Two cross pins hold the nose of a model scrap shear together. The shear is a show robot's hand and cuts nothing.

Each pin stands between two aluminium cheeks, 4.76 mm thick, whose inner faces must stay 82 mm apart. Both cheeks have a 5.5 mm hole on the pin's axis and are reached from outside only. A printed plastic jaw fills the space between them and hangs on the pins; it will be bored to suit. The moving jaw's rounded tip swings past, 18.4 mm from the nearer pin's axis, and must not touch it.

Crosswise load is at most 60 N, from the drive's pinch and a 1 kg sample. The hand sits at the end of a long arm, so grams count. Painted, indoors. Make two a year.

The pin is a distance piece first, so its length and square ends matter most. I turn it from 6061-T6 bar to 82 mm, face both ends, and tap each M5, 14 mm deep. An M5 × 16 screw through the cheek then has 11 mm of thread.

I choose 24 mm for the diameter. The wide ends hold the cheeks square, and the plastic jaw bears on a broad surface. It still leaves 6.4 mm to the moving jaw's tip. Strength would allow far less: 60 N in the middle of 82 mm makes 1.2 N·m, about 1 MPa.

In aluminium the pin weighs 0.10 kg; in steel it would be 0.29. Half-millimetre chamfers help it into the printed jaw.

The model, in CadQuery:

```python
"""Shear nose pin."""

import cadquery as cq

PITCH = {3: 0.5, 4: 0.7, 5: 0.8, 6: 1, 8: 1.25, 10: 1.5, 12: 1.75}
LEAD_IN = 0.5
SHEAR_GAP = 41
NOSE_PIN_D = 24


def tap(z, size, depth):
    """Blind tapped hole down from z, drilled three pitches deeper."""
    core, deep = (size - PITCH[size]) / 2, depth + 3 * PITCH[size]
    return (
        cq.Workplane("XZ", origin=(0, 0, z))
        .polyline([(0, 0), (size / 2, 0), (size / 2, -depth), (core, -depth), (core, -deep), (0, -deep - 0.6 * core)])
        .close()
        .revolve(360, (0, 0), (0, 1))
    )


hole = tap(SHEAR_GAP, 5, 14)

result = (
    cq.Workplane("XY")
    .cylinder(2 * SHEAR_GAP, NOSE_PIN_D / 2)
    .edges("%CIRCLE")
    .chamfer(LEAD_IN)
    .cut(hole)
    .cut(hole.mirror("XY"))
)
```
